This plate carries the two forks of a swivelling forklift head. y from the middle, z from the plate's lower edge, in mm.

- Forks hook on to ISO 2328 class 2: plate 407 high, lips 16 thick with a 20 degree slope behind. The forks are 45 thick.
- Forks lock with a sprung pin from above, 15.6 wide, at y ±155, ±240 and ±314.
- Load: 1,200 kg, 550 ahead of the forks' front face.
- Two hinge ears, 55 thick, are welded to the back at z 121 to 176 and 294 to 349, y ±110.
- A load backrest bolts to the ends, 860 apart: M12 at z 70, 200 and 335.
- A sensor hub sits on the front: M5 at y ±60, z 95. A cable passes at (0, 235), in a gland that screws into the plate from the back, M16 x 1.5.
- The plate is lifted and turned with every load.
- 120 a year.

The load tips each fork about the plate: 11.8 kN x 595 mm over 394 mm between the hooks, shared by two, is 8.9 kN a hook. In the outermost notch a fork pulls well outside the ears and bends the plate's upper band.

The plate is S355, 40 mm thick, flame cut. Two windows from y 135 to 375 save about 29 kg, and leave 110 mm of height above them. At the window's inner edge, 8.9 kN x 179 mm on 97 x 40 mm, without the thinned lip, gives about 62 MPa.

Only the lips need accuracy, so they alone are milled, from the back along both edges. Eight 9 mm holes hold the plate down for that, since clamps would be in the way. Notches 16 mm wide and 13 mm deep take the latch pins. The thickness also lets the backrest's M12 threads go straight into the ends.

The model, in build123d:

```python
"""Fork plate. x points forward, to the forks, from the swivel axis, which lies 125 mm behind the plate's back."""

import functools
import math
from build123d import *

SIDES = (-1, 1)
PITCH = {3: 0.5, 4: 0.7, 5: 0.8, 6: 1, 8: 1.25, 10: 1.5, 12: 1.75, 16: 2, 20: 2.5}
EDGE_BREAK = 0.3  # chamfer on the cut edges that a hand can meet
BREAK_FROM = 18  # shorter edges, in notches and small holes, go without it
FIXTURE_D = 9  # holes by which a plate is screwed down on the mill


def front(y=0):
    """Sketch plane (x, z) whose normal points to -y, along the plate."""
    return Plane.XZ.offset(-y)


def flank(x=0):
    """Sketch plane (y, z) whose normal points to +x, to the plate's front."""
    return Plane.YZ.offset(x)


def facing(point, normal):
    """The place whose z axis points along the normal."""
    return Plane(point, z_dir=normal).location


def outline(*corners):
    """A closed outline through (u, v), or (u, v, size): a corner radius, or a chamfer if the size is negative."""
    with BuildSketch() as sketch:
        Polygon(*[c[:2] for c in corners], align=None)
        for u, v, size in (c for c in corners if len(c) == 3 and c[2]):
            (fillet if size > 0 else chamfer)(sketch.vertices().sort_by_distance((u, v, 0))[0], abs(size))
    face = sketch.sketch.face()
    return face if face.normal_at().Z > 0 else -face


def oblong(u0, u1, v0, v1, radius=0):
    return outline((u0, v0, radius), (u1, v0, radius), (u1, v1, radius), (u0, v1, radius))


def slot(centre, length, width, angle=0):
    with BuildSketch() as sketch:
        with Locations(centre):
            SlotOverall(length, width, rotation=angle)
    return sketch.sketch.face()


def grid(us, vs):
    return [(u, v) for u in us for v in vs]


def pair(u, centre=0):
    return (centre - u, centre + u)


def discs(diameter, *centres):
    return [Face(Wire.make_circle(diameter / 2, Plane((u, v, 0)))) for u, v in centres or [(0, 0)]]


def spun(*section):
    """A solid of revolution about z, from the (radius, z) corners of its section."""
    return Solid.revolve(Plane.XZ * outline(*section), 360, Axis.Z)


def copies(shape, places):
    return [shape.moved(place) for place in places]


def tapped(places, size, depth, pitch=None):
    """Blind tapped holes: the thread to that depth, the tap drill three pitches deeper."""
    pitch = pitch or PITCH[size]
    core, end = round(size - pitch, 1) / 2, depth + 3 * pitch
    return copies(spun((0, 0), (size / 2, 0), (size / 2, -depth), (core, -depth), (core, -end), (0, -end - 0.6 * core)), places)


def on(plane, points):
    """Places at (u, v) on a plane."""
    return [plane.location * Pos(u, v) for u, v in points]


def creases(solid, outside, keep):
    """The sharp outside or inside edges of a solid whose middles pass the test."""
    beside = {}
    for face in solid.faces():
        for edge in face.edges():
            beside.setdefault(edge, []).append((face, edge))
    found = []
    for (one, edge), (other, _) in (faces for faces in beside.values() if len(faces) == 2 and keep(faces[0][1] @ 0.5)):
        turn = one.normal_at(edge @ 0.5).cross(other.normal_at(edge @ 0.5)).dot(edge % 0.5)
        if abs(turn) > 0.15 and (turn > 0) == outside:
            found.append(edge)
    return found


def edges_broken(as_cut, holes=True):
    """The last feature of a piece that lies open to the hand and is too large to be tumbled: a chamfer along its cut edges."""

    @functools.wraps(as_cut)
    def make():
        with BuildPart() as piece:
            add(as_cut())
            sunk = piece.faces().filter_by(GeomType.CONE).edges()
            sharp = [edge for edge in creases(piece.part, True, lambda p: True) if edge.length > BREAK_FROM and edge not in sunk]
            chamfer([edge for edge in sharp if holes or not edge.is_closed], EDGE_BREAK)
        return piece.part

    return make


CAMERA_GLAND = 16
FORK_FACE = 210
FORK_T = 45
FORK_Y = 240
PLATE_W, PLATE_H, PLATE_T = 860, 407, 40  # ISO 2328 class 2
LIP, LIP_H, LIP_ANGLE = 16, 13, 20
PLATE_FACE = FORK_FACE - FORK_T
PLATE_BACK = PLATE_FACE - PLATE_T
LIP_ROOT = LIP + LIP_H * math.tan(math.radians(LIP_ANGLE))
NOTCH_Y = (155, FORK_Y, 314)
NOTCH_W = 16
REST_SCREWS = grid((PLATE_FACE - PLATE_T / 2,), (70, 200, 335))
CAMERA_WAY = 235
HUB_Z = 95
HUB_HOLES = 120
PLATE_FIXTURE = grid((-400, -100, 100, 400), (PLATE_H / 2 - 45, PLATE_H / 2 + 70))


def fork_plate_outline():
    with BuildSketch() as sketch:
        add(oblong(*pair(PLATE_W / 2), 0, PLATE_H))
        add([oblong(*sorted((s * 135, s * 375)), 105, PLATE_H - 110, 30) for s in SIDES], mode=Mode.SUBTRACT)
        add([slot((s * y, PLATE_H), 2 * LIP_H, NOTCH_W, 90) for y in NOTCH_Y for s in SIDES], mode=Mode.SUBTRACT)
    return sketch.sketch.face()


@edges_broken
def make_fork_plate():
    with BuildPart() as plate:
        with BuildSketch(flank(PLATE_BACK)):
            add(fork_plate_outline())
            add(discs(CAMERA_GLAND, (0, CAMERA_WAY)) + discs(FIXTURE_D, *PLATE_FIXTURE), mode=Mode.SUBTRACT)
        extrude(amount=PLATE_T)
        with BuildSketch(front()):  # the two hook lips
            add([outline((PLATE_BACK, edge), (PLATE_FACE - LIP, edge), (PLATE_FACE - LIP_ROOT, root), (PLATE_BACK, root))
                 for edge, root in ((0, LIP_H), (PLATE_H, PLATE_H - LIP_H))])
        extrude(amount=PLATE_W / 2, both=True, mode=Mode.SUBTRACT)
        add(tapped([facing((x, s * PLATE_W / 2, z), (0, s, 0)) for s in SIDES for x, z in REST_SCREWS], 12, 24), mode=Mode.SUBTRACT)
        add(tapped(on(flank(PLATE_FACE), grid(pair(HUB_HOLES / 2), (HUB_Z,))), 5, 16), mode=Mode.SUBTRACT)
    return plate.part


result = make_fork_plate()
```
